Each wheel of a pool robot slips on to a fixed axle from outside, and something must keep it there while it turns. It has to come off for service with an ordinary screwdriver.

Datum: the axle's end face, z = 0; z points outward.
- The axle's end is 24 mm across. It has a pilot for an ST4.2 screw in its centre, and a hole 3.2 mm wide and 2.5 deep, 7 mm off centre.
- The wheel's hub is 33 mm across with a 28 mm bore, lined by its bearing. It ends at z −0.3 and turns at 22 rpm in both directions.
- A wheel cover leaves 9 mm of height above the axle's end, for the screw's head too.
- Outward push: 20 N, when the dry robot is dragged sideways.
- Sandy, chlorinated water.
- 80,000 a year.

A turning hub rubs on whatever holds it, and the robot reverses often, so a plain washer would in time work its screw loose. This disc has a peg, 3 mm across and 2.3 long, that enters the hole beside the screw. The disc then can't turn, and no torque reaches the screw.

It is moulded in ABS, peg included. At 34 mm it covers the hub's whole end. Clamped on the axle, it stands 0.3 mm clear of the hub.

The thickness is 2.5 mm. With 20 N near a radius of 15 mm and the screw's head holding at 4 mm, the bending is 20 × 11 / 25 = 9 N mm per mm, about 8 MPa. The hole is 4.6 mm, so the peg and the screw don't fight over the position. Disc and head together are 6 mm high, under the 9 allowed.

The model, in CadQuery:

```python
"""Wheel retainer."""

import cadquery as cq

WALL = 2.5
DRAFT = 1
BIG_HOLE = 4.6
HUB_D = 33

retainer = (
    cq.Workplane("XY")
    .circle((HUB_D + 1) / 2)
    .extrude(WALL, taper=DRAFT)
    .faces(">Z")
    .workplane(origin=(0, 0, WALL))
    .hole(BIG_HOLE)
)
spigot = cq.Workplane("YX", origin=(7, 0, 0)).circle(3 / 2).extrude(2.3, taper=5)

result = retainer.union(spigot)
```
